This part holds a 50 mm boring head in a milling spindle and must run true with it. Its tail enters a Morse 3 socket (DIN 228 form A: 23.825 mm at the gauge line, narrowing 0.0502 mm per mm, 81 mm of depth) and is pulled in by an M12 drawbar with up to 10 kN, which needs at least 24 mm of thread. The head's body has a flat annular seat, 39.1 to 47 mm across, around a 1-1/2-18 UNEF socket 11.5 mm deep, threaded over its first 9 mm; that seat may lie at most 25 mm beyond the gauge line. Cutting puts 400 N sideways at 113 mm beyond the seat, and 18 N m in the sense that tightens a right-hand thread, all among coolant and chips. The yearly need is 3,000.

Running true matters most, so the taper and the seat are ground together between centres. That requires a 60 degree centre at each end: one is the mouth of the drawbar hole, the other is drilled in the nose. I turn the part from 42CrMo4 bar and harden it to about 42 HRC, so the taper resists bruising.

A 23.5 mm undercut beside the flange and a 19 mm relieved tail let the wheel run out. The undercut carries the bending: 400 N × 128 mm over a 1,274 mm³ section modulus is 40 MPa. At the tail, 10 kN on the ring between 19 and 12 mm gives at most 59 MPa.

The flange is 50 mm across and 14 mm thick, which puts the seat 19 mm beyond the gauge line. The nose is 11 mm long in an 11.5 mm socket, so the flange always seats first. A 36 mm relief at its root gives the threading tool room. The M12 thread is 28 mm deep.

CAD program (build123d, mm):

```python
"""Shank. The origin is the end of the tail and z runs toward the nose: the gauge line is at z = 81, the seat at z = 100."""

from build123d import *

HEAD_D = 50
HEAD_R = HEAD_D / 2
CHAMFER = 1.5
EDGE = 0.5
GAUGE_D, GAUGE_Z, TAPER = 23.825, 81, 0.0502
SHANK_L = 86
TAIL_D, TAIL_L, TAIL_EDGE = 19, 7, 1
UNDERCUT_D, UNDERCUT_W = 23.5, 1.5  # run-out for the wheel
FLANGE_H = 14
DRAWBAR_D = 12
DRAWBAR_L = 28
DRAWBAR_CORE, DRAWBAR_HOLE_L, DRAWBAR_MOUTH = 10.2, 34, 14
NOSE_D = 38.1
NOSE_L = 11
NOSE_RELIEF_D, NOSE_RELIEF_W, NOSE_LEAD = 36, 2.5, 1
CENTRE_D, CENTRE_MOUTH, CENTRE_L = 3.15, 6.7, 6  # DIN 332 A centre hole in the nose
SEAT_Z = SHANK_L + FLANGE_H


def taper_r(z):
    return (GAUGE_D + (z - GAUGE_Z) * TAPER) / 2


neck_z, top = SHANK_L - UNDERCUT_W, SEAT_Z + NOSE_L
with BuildPart() as shank:
    with BuildSketch(Plane.XZ):
        Polygon((0, 0), (TAIL_D / 2 - TAIL_EDGE, 0), (TAIL_D / 2, TAIL_EDGE), (TAIL_D / 2, TAIL_L), (taper_r(TAIL_L), TAIL_L),
                (taper_r(neck_z), neck_z), (UNDERCUT_D / 2, neck_z), (UNDERCUT_D / 2, SHANK_L),
                (HEAD_R - EDGE, SHANK_L), (HEAD_R, SHANK_L + EDGE), (HEAD_R, SEAT_Z - CHAMFER), (HEAD_R - CHAMFER, SEAT_Z),
                (NOSE_RELIEF_D / 2, SEAT_Z), (NOSE_RELIEF_D / 2, SEAT_Z + NOSE_RELIEF_W), (NOSE_D / 2, SEAT_Z + NOSE_RELIEF_W),
                (NOSE_D / 2, top - NOSE_LEAD), (NOSE_D / 2 - NOSE_LEAD, top), (0, top), align=None)
    revolve(axis=Axis.Z)
    with Locations(Plane.XY.reverse()):  # the mouth is a 60 degree centre
        CounterSinkHole(DRAWBAR_D / 2, DRAWBAR_MOUTH / 2, DRAWBAR_L, 60)
        Hole(DRAWBAR_CORE / 2, DRAWBAR_HOLE_L)
    with Locations((0, 0, top)):
        CounterSinkHole(CENTRE_D / 2, CENTRE_MOUTH / 2, CENTRE_L, 60)

result = shank.part
```
